Each steered wheel of a robot hangs from a vertical shaft, and this part holds the shaft's bearings on a 3 mm floor plate. From the plate's top face, upward positive, two 7005 bearings (25 x 47 x 12 mm) sit at 4 to 16 and 26 to 38 mm with a spacer between their inner rings, a 32 x 47 x 5 mm seal sits at −2.4 to 2.6 mm, and a reducer with a 47 mm spigot, 2 mm long, stands at 48 mm on four M4 screws on a 56 mm circle; the plate has a 60.5 mm hole and four M6 screws from below at ±29 mm. A skid brings 360 N at the floor, 282 mm below the plate's top, the reducer reacts with up to 50 N m, spray comes from below, and 800 are made a year.

A skid loads the lower bearing with 360 × 314 / 22 = 5.1 kN, as the bearing centres are only 22 mm apart. Over the seat of 47 x 12 mm that is 9 MPa, which 6061 carries easily, so I turn the housing from aluminium bar and anodise it outside the seats.

Both seats are bored to 46.98 mm for a light press. Between them a step 10 mm long, with a 41 mm bore, holds the outer rings apart, and the spacer is ground to match it. The lower bore runs on to take the seal; the upper one leaves 10 mm for the locknut and centres the reducer's spigot.

The body is 64 mm across, which leaves 2 mm outside the M4 threads. A 60 mm pilot enters the plate. The flange is milled to 74 mm square and is 8 mm thick, enough for M6 threads, so no loose nuts are needed.

The model, in CadQuery:

```python
"""Steering housing. Seats two 7005 bearings and a 32 x 47 seal"""

import cadquery as cq

PITCH = {3: 0.5, 4: 0.7, 5: 0.8, 6: 1, 8: 1.25, 10: 1.5}
SEAT_TIGHT = 0.01  # off the radius of a bearing seat in aluminium, N7
PLATE_T = 3
PLATE_Z = 279
PLATE_TOP = PLATE_Z + PLATE_T
STEER_BEARING_Z, STEER_BEARING = (286, 308), (25, 47, 12)
HOUSING_FLANGE, HOUSING_FLANGE_T, HOUSING_D, HOUSING_PILOT, HOUSING_SCREW, HOUSING_TOP = 74, 8, 64, 60, 29, 330
REDUCER_PCD = 56
CHAMFER = 0.5


def tap_drill(d):
    return round(d - PITCH[d], 1)


def drill_depth(d, thread):
    return thread + 3 * PITCH[d]


def housing_profile():
    """From the main plate's top."""
    top, seat, lip = HOUSING_TOP - PLATE_TOP, STEER_BEARING[1] / 2 - SEAT_TIGHT, STEER_BEARING[1] / 2 - 3
    low, high = STEER_BEARING_Z[0] + STEER_BEARING[2] - PLATE_TOP, STEER_BEARING_Z[1] - PLATE_TOP
    pilot, body, c = HOUSING_PILOT / 2, HOUSING_D / 2, CHAMFER
    return [
        (seat, -PLATE_T + c), (seat + c, -PLATE_T),
        (pilot - c, -PLATE_T), (pilot, -PLATE_T + c),
        (pilot, 0),
        (47 - c, 0), (47, c),
        (47, HOUSING_FLANGE_T - c), (47 - c, HOUSING_FLANGE_T),
        (body, HOUSING_FLANGE_T),
        (body, top - c), (body - c, top),
        (seat + c, top), (seat, top - c),
        (seat, high), (lip, high), (lip, low), (seat, low),
    ]


REDUCER_THREAD = 12

housing = (
    cq.Workplane("XZ")
    .polyline(housing_profile())
    .close()
    .revolve(360, (0, 0, 0), (0, 1, 0))
    .intersect(cq.Workplane("XY").box(HOUSING_FLANGE, HOUSING_FLANGE, 200))
)
housing = (
    housing.faces(">Z")
    .workplane(origin=(0, 0, 0))
    .rarray(2 * HOUSING_SCREW, 2 * HOUSING_SCREW, 2, 2)
    .hole(6)
)
housing = (
    housing.faces(">Z")
    .workplane(origin=(0, 0, 0))
    .polarArray(REDUCER_PCD / 2, 45, 360, 4)
    .cboreHole(tap_drill(4), 4, REDUCER_THREAD, drill_depth(4, REDUCER_THREAD))
)

result = housing
```
